Frame for the sensor head on top of a truck's hood. It holds two tracking lasers steady and closes the head's plastic housing behind. x from the middle, y rearward, z from the floor, in mm.
- Base: a plate at z 981 with M8 threads at x ±60 and ±160, y 478, reached through a hood opening 400 wide.
- Housing: its rear rim lies at y 425, within x ±310 below z 1080, ±395 up to z 1180, and ±275 above. Its wall is 4 thick, its lower edge lies at z 987, and its sides run from x ±387.5 at z 1081 through ±389.5 at z 1124, ±395.5 at z 1129 and ±393.5 at z 1162 to ±381.5 at z 1178.
- Laser shelves, welded on at y 425: x ±312 to ±376, z 1098 to 1104.
- Four posts with 10 mm spigots, pointing forward: (±250, 1108) and (±246, 1030).
- Cover above, underside z 1232: M6 screws at x ±210, y 366 and 394.
- Harness at x 0: 24 mm bushes at y 465 (base) and z 1040 (back), a 12 mm one at y 374 (top).
- Someone may pull on the head with 300 N.
- 500 a year.

Base, back and cover lie at three levels facing three ways, and one sheet folded twice reaches them all. The foot runs rearward over the base's threads, the back stands at the housing's rim, and the top turns forward under the cover.

I use 6 mm S235. A 300 N pull at the top bends the 390 mm wide foot of the back with 74 N m. That is about 31 MPa and 1 to 2 mm of movement, gone when the hand lets go. Thinner sheet would lose the lasers' aim faster than its strength. At 6 mm the top also holds M6 threads directly.

The laser cuts the outline to follow the housing: narrow through the hood, wide behind the lasers, narrow again at the neck. It stays just inside the rim, so that no edge shows. Straight sides at x ±389 would stand up to 1.2 mm proud on each side between z 1083 and 1112, and between z 1128 and 1161 they would leave a slit of up to 2.5 mm inside the housing's wall. So the wide part's sides step with that wall and end on its thickness: x ±387 from z 1081 to 1124, ±393 from z 1130 to 1160, and from there straight in to ±380 at z 1178.

The plate alone doesn't close the housing. Beside the two folds it leaves four openings: two of about 95 x 14 mm at the foot, and two of about 41 x 26 mm at the neck. Pieces of sponge rubber, cut 2 mm oversize and glued into the housing there, close them. Holes of 10.2 mm locate the posts for welding, and the foot has 9 mm clearance holes. The outline's cut edges are broken by 0.2 mm for the hands that fit and wire the head. The round holes stay as cut, and bushes line the three that the harness passes.

The part in CadQuery (millimetres):

```python
"""Head carrier."""

import cadquery as cq

HALF = 400  # half the truck's width
LIGHT = 6
BEND_R = 8  # inside radius of bends
WALL = 4
EDGE_BREAK = 0.2
CLEAR = {3: 3.4, 4: 4.5, 5: 5.5, 6: 6.6, 8: 9, 10: 11, 12: 13.5}  # ISO 273 clearance holes
HOOD_BACK = 503
SADDLE_Z = 985
HEAD_BACK = 425
BOSS = [(291, 989, 22), (308, 1143, 16)]
NAME_SCREWS = [(250, 1108), (-250, 1108), (246, 1030), (-246, 1030)]
BROW_CORNER = [(345, 318), (393, 352)]
BROW_ROWS = [(1083, 8), (1126, 6), (1131, 0), (1160, 2), (1176, 14)]  # z, set-back
NECK_HALF, NECK_Y, CAP_Z = 270, 330, 1232
TRACKER_Y = 374
CAP_SCREWS = [(x, y) for x in (-210, 210) for y in (366, 394)]
CARRIER_HALF, CARRIER_SCREWS = 195, [(x, 478) for x in (-160, -60, 60, 160)]
BAY_FRONT = 515
HEAD_WAY_Y = 465
HEAD_WAY_Z = 1040

foot, back = SADDLE_Z - WALL, HEAD_BACK + LIGHT
outer_r = BEND_R + LIGHT

# The folded sheet: cap, upright and foot
sheet = (
    cq.Workplane("YZ", origin=(-HALF, 0, 0))
    .moveTo(NECK_Y + 26, CAP_Z - LIGHT)
    .lineTo(HEAD_BACK - BEND_R, CAP_Z - LIGHT)
    .tangentArcPoint((BEND_R, -BEND_R))
    .lineTo(HEAD_BACK, foot + outer_r)
    .tangentArcPoint((outer_r, -outer_r))
    .lineTo(HOOD_BACK - 3, foot)
    .lineTo(HOOD_BACK - 3, foot + LIGHT)
    .lineTo(back + BEND_R, foot + LIGHT)
    .tangentArcPoint((-BEND_R, BEND_R))
    .lineTo(back, CAP_Z - outer_r)
    .tangentArcPoint((-outer_r, outer_r))
    .lineTo(NECK_Y + 26, CAP_Z)
    .close()
    .extrude(2 * HALF)
)

# The wide part's sides end on the housing's wall; sponge rubber closes the openings beside the folds.
low, high, wide = BROW_ROWS[0][0] - 2, BROW_ROWS[-1][0] + 2, BROW_CORNER[1][0]
half = [
    (CARRIER_HALF, foot - 1),
    (CARRIER_HALF, foot + 24),
    (BOSS[0][0] + 3, foot + 24),
    (BOSS[0][0] + 12, low),
    (wide - 6, low),
    (wide - 6, low + 43),
    (wide, low + 49),
    (wide, high - 18),
    (wide - 13, high),
    (NECK_HALF, high),
    (NECK_HALF, CAP_Z - 26),
    (NECK_HALF - 42, CAP_Z - 26),
    (NECK_HALF - 42, CAP_Z + 1),
]
outline = (
    cq.Workplane("XZ", origin=(0, BAY_FRONT, 0))
    .polyline(half + [(-x, z) for x, z in reversed(half)])
    .close()
    .extrude(BAY_FRONT)
    .edges("|Y")
    .filter(lambda e: abs(e.Center().x) > BOSS[0][0] + 20)
    .fillet(6)
)
carrier = sheet.intersect(outline)

# Cut edges are broken at the bench; bend lines and hollow corners are not.
sharp_corners = [(BOSS[0][0] + 3, foot + 24), (NECK_HALF, CAP_Z - 26)]


def is_cut_across(edge):
    """An edge along x that is not a bend line."""
    c = edge.Center()
    on_end = c.y < HEAD_BACK - 2 * outer_r or c.y > back + 2 * outer_r
    return on_end or foot + 20 < c.z < CAP_Z - 20


def is_cut_along(edge):
    """An edge along y: a side of the cap or foot, or a proud corner of the upright."""
    c = edge.Center()
    on_upright = HEAD_BACK < c.y < back
    return not on_upright or any(
        abs(abs(c.x) - x) < 0.1 and abs(c.z - z) < 0.1 for x, z in sharp_corners
    )


cut_edges = (
    carrier.edges("not (|X or |Y)").vals()
    + carrier.edges("|X").filter(is_cut_across).vals()
    + carrier.edges("|Y").filter(is_cut_along).vals()
)
carrier = carrier.newObject(cut_edges).chamfer(EDGE_BREAK)

cap_holes = (
    cq.Workplane("XY", origin=(0, 0, CAP_Z - LIGHT))
    .pushPoints(CAP_SCREWS)
    .circle(6 / 2)
    .moveTo(0, TRACKER_Y)
    .circle(12 / 2)
    .extrude(LIGHT)
)
foot_holes = (
    cq.Workplane("XY", origin=(0, 0, foot))
    .pushPoints(CARRIER_SCREWS)
    .circle(CLEAR[8] / 2)
    .moveTo(0, HEAD_WAY_Y)
    .circle(24 / 2)
    .extrude(LIGHT)
)
upright_holes = (
    cq.Workplane("XZ", origin=(0, back, 0))
    .pushPoints(NAME_SCREWS)
    .circle(10.2 / 2)
    .moveTo(0, HEAD_WAY_Z)
    .circle(24 / 2)  # harness
    .extrude(LIGHT)
)

result = carrier.cut(cap_holes).cut(foot_holes).cut(upright_holes)
```
